The motor in our little car lies across the gear axes, and this gear turns its drive through the corner. It runs free on a fixed 2 mm steel pin. Take heights from the motor's axis, which crosses the pin at right angles.

The motor's pinion has 8 teeth, module 0.5, tip diameter 5.2 and root 3.05, and lies 5.2 to 10.0 mm from the pin. You turn once for 3.125 of its turns, on the side below it. You then drive a 36-tooth wheel (module 0.5, 20°, shift −0.3) 3.6:1, at 11.4 mm centres and heights −1 to +1. The case supports you from below at height −4.1, at the pin and on a small post 6.4 mm out. The next gear on the pin rests on you at +1.9. A bearing boss limits your radius to 7.8.

Motor stall is 2.5 mN m, free speed 9600 rpm. There is a little grease. 40,000 a year.

A ratio of 3.125 on 8 teeth means 25 crown teeth, and 3.6 into 36 means a 10-tooth pinion above them. I mould both as one piece in acetal, which runs on steel with little grease.

The crown teeth stand between radii 6.1 and 7.2, on a disc of radius 7.3. Their tips are at −1.65, which is 0.95 mm into the motor pinion, and their roots at −2.8 clear its tips by 0.2. They are wider at the foot outside than inside, and taper upward, so the mould opens straight. The web below is 1.3 mm thick and lies flat on boss and post.

Ten teeth are few, so the pinion is shifted by +0.3. That leaves 0.78 mm between its root and the 2.2 mm bore. At stall the torque is 2.5 x 3.125 = 7.8 mN m, or 3.1 N at its pitch radius of 2.5. A 3.7 mm collar rises from 1.3 to 1.9 and carries the next gear at a small rubbing radius.

The part in FreeCAD (millimetres):

```python
"""Crown gear."""

import math
import FreeCAD as App
import Part
from FreeCAD import Vector

SIDES = (-1, 1)  # left, right
PLAY = 0.2  # on the diameter of moulded running fits
LEAD_IN = 0.3  # chamfer at the mouth of a gear's bore
MODULE, PRESSURE_ANGLE, BACKLASH = 0.5, 20, 0.08
SMALL_FORM = (0.9, 1.55)
CROWN_Z = 25
CROWN_PINION_Z = 10
CROWN_SHIFT = 0.3
CROWN_LEVELS = (-4.1, -2.8, -1.65, 1.3, 1.9)  # underside, root and tips of the crown, top of its pinion and of its thrust collar
CROWN_TEETH = [(6.1, 1.05, 0.42), (7.2, 1.6, 0.2)]  # radius, width at root and tip
CROWN_COLLAR_D = 3.7
PIN_D = 2


def polar(radius, degrees):
    return Vector(radius * math.cos(math.radians(degrees)), radius * math.sin(math.radians(degrees)), 0)


def gear_outline(teeth, form, shift=0.0):
    """Involute teeth, the first on +x."""
    pitch, angle = MODULE * teeth / 2, math.radians(PRESSURE_ANGLE)
    base, root, tip = pitch * math.cos(angle), pitch - (form[1] - shift) * MODULE, pitch + (form[0] + shift) * MODULE
    thickness = MODULE * (math.pi / 2 + 2 * shift * math.tan(angle)) - BACKLASH

    def half(radius):
        rolled = math.acos(min(1, base / radius))
        return math.degrees(thickness / (2 * pitch) + math.tan(angle) - angle - math.tan(rolled) + rolled)

    foot = root + 0.2 * MODULE  # the root is rounded from here down
    start = base if base > foot + 0.05 else foot
    flank = (start, (start + tip) / 2, tip)
    curves = []
    for k in range(teeth):
        middle = 360 * k / teeth
        left, right = [[polar(r, middle + s * half(r)) for r in flank] for s in SIDES]
        left_foot, right_foot = [polar(foot, middle + s * half(start)) for s in SIDES]
        if start > foot:
            curves.append(Part.LineSegment(left_foot, left[0]))
        curves.append(Part.Arc(left[0], left[1], left[2]))
        curves.append(Part.LineSegment(left[2], right[2]))
        curves.append(Part.Arc(right[2], right[1], right[0]))
        if start > foot:
            curves.append(Part.LineSegment(right[0], right_foot))
        curves.append(Part.Arc(right_foot, polar(root, middle + 180 / teeth), polar(foot, middle + 360 / teeth - half(start))))
    return Part.Face(Part.Wire([curve.toShape() for curve in curves]))


under, root, tips, step, top = CROWN_LEVELS
sections = []
for radius, foot, land in CROWN_TEETH:
    corners = [(-foot / 2, root), (foot / 2, root), (land / 2, tips), (-land / 2, tips)]
    sections.append(Part.makePolygon([Vector(radius, y, z) for y, z in corners + corners[:1]]))
tooth = Part.makeLoft(sections, True, True)

disc = Part.makeCylinder(CROWN_TEETH[-1][0] + 0.1, root - under, Vector(0, 0, under))
crown = [tooth.rotated(Vector(0, 0, 0), Vector(0, 0, 1), 360 * k / CROWN_Z) for k in range(CROWN_Z)]
outline = gear_outline(CROWN_PINION_Z, SMALL_FORM, CROWN_SHIFT)
pinion = outline.translated(Vector(0, 0, root)).extrude(Vector(0, 0, step - root))
collar = Part.makeCylinder(CROWN_COLLAR_D / 2, top - step, Vector(0, 0, step))
gear = disc.multiFuse(crown + [pinion, collar]).removeSplitter()

bore = Part.makeCylinder((PIN_D + PLAY) / 2, top - under, Vector(0, 0, under))
mouth = (PIN_D + PLAY) / 2 + LEAD_IN
countersink = Part.makeCone(mouth, 0, mouth, Vector(0, 0, under))
gear = gear.cut(bore).cut(countersink)

result = gear
Part.show(result)
```
